Two jaws are kept in step by a push-pull link with a pivot at each end. You have the end piece that houses the pivot's bushes.

Datum: the pivot's axis, at mid-width.
- The bar of the link, 50 mm wide and 45 high, structural steel, is welded on radially and centred.
- The jaw's cheeks are 84 mm apart. At one end of the link a 3 mm washer goes on each side, with 0.5 mm of float beside each.
- Two pressed bushes, seat 53 H7, 33 mm long, start flush with the ends.
- A jaw hub of 80 mm diameter runs parallel, 85 mm away.
- Grease comes from an M10 × 1 nipple with 5.5 mm of thread.

The link pushes with up to 380 kN and pulls with up to 262 kN, while turning about 65° in ballast dust. The same piece serves both ends: 240 a year.

The cheeks and washers leave 84 − 2 × 3.5 = 77 mm for the width. The hub limits the outside: at 75 mm diameter there are 7.5 mm between them. The wall is then 11 mm. Pull is the case that strains it, because push goes straight from the pin into the bar. 262 kN on 2 × 11 × 77 mm² is 155 MPa, which S355 takes, and S355 welds well to the bar.

The piece is turned from round stock. The 53 mm bore is finished once both eyes are on the bar, so that welding can't spoil the seats or their spacing.

The bushes leave an 11 mm gap in the middle, and the 10 mm nipple hole opens into it. A 14 mm spot face, 1 mm deep, seats the nipple. I point it away from the bar, where the push doesn't press.

The part in build123d (millimetres):

```python
"""Link eye."""

import math
from build123d import *

def polar(radius, angle):
    return Vector(radius * math.cos(math.radians(angle)), radius * math.sin(math.radians(angle)))


EDGE = 1  # lead-in chamfer
ARM_W = 114
CHEEK_T = 15
THRUST_T = 3
FLOAT = 0.5
EYE_D, EYE_BORE = 75, 53
NIPPLE_D = 10
SPOT_D = 14
SPOT_DEPTH = 1
ARM_GAP = ARM_W - 2 * CHEEK_T
EYE_W = ARM_GAP - 2 * (THRUST_T + FLOAT)  # washers locate the link at one end; the eye at its other end has none and floats in their room
DOWN = (Align.CENTER, Align.CENTER, Align.MAX)


def end_rims(part):
    """The round edges at both ends of a piece."""
    rims = part.edges().filter_by(GeomType.CIRCLE).group_by(Axis.Z)
    return rims[0] + rims[-1]


diameter = EYE_D
bore = EYE_BORE
length = EYE_W
nipple = 0
spigot = None

with BuildPart() as sleeve:
    Cylinder((spigot or diameter) / 2, length)
    if spigot:
        Cylinder(diameter / 2, ARM_GAP)
    Hole(bore / 2)
    chamfer(end_rims(sleeve), EDGE)
    with Locations(Plane(origin=polar(diameter / 2, nipple), z_dir=polar(1, nipple))):
        Cylinder(SPOT_D / 2, 2 * SPOT_DEPTH, mode=Mode.SUBTRACT)
        Cylinder(NIPPLE_D / 2, diameter / 2, align=DOWN, mode=Mode.SUBTRACT)

result = sleeve.part
```
